The front wheel of each rubber track on a dredging crawler is pushed forward by two M12 screws to tighten the belt, and something must pass each screw's push to the wheel's fixed axle. The axle's ends are 30 mm in diameter. Each screw's tip points at the axle's centre line in height and stops 25.4 mm behind it; sideways it stands 11 mm from the side plate. Between that plate and the turning hub there are 20.5 mm. The belt at peak pull loads each place with about 4.8 kN, in mud and grit. There are four places on a crawler, so 160 pieces a year.

A screw tip straight on a round axle would slip off and mark it, so the block offers a flat to the screw and a bore to the axle. It is a 50.8 mm square of 19.05 mm 304 plate, laser cut, which leaves about 1.4 mm to the turning hub.

The bore is 30.4 mm and slides on by hand. The axle presses on it with 4,800 / (30 × 19) = 8 MPa. Between bore and flat 10.2 mm of metal remain, in plain compression. The screw lands 1.5 mm from the middle of the thickness, so it hardly tips the block.

With the bore in the centre all four sides are alike, and the block can't be fitted the wrong way round. The corners have a radius of 4 mm.

CAD program (CadQuery, mm):

```python
"""Tension block."""

import cadquery as cq

T19 = 19.05
INCH = 25.4
AXLE_HEAD = 30
BLOCK_T = T19


def make_tension_block():
    """Sits on the idler's axle and takes the jack screw's push."""
    return (
        cq.Workplane("XY")
        .rect(2 * INCH, 2 * INCH)
        .extrude(BLOCK_T)
        .edges("|Z")
        .fillet(4)
        .faces(">Z")
        .workplane()
        .hole(AXLE_HEAD + 0.4)
    )


result = make_tension_block()
```
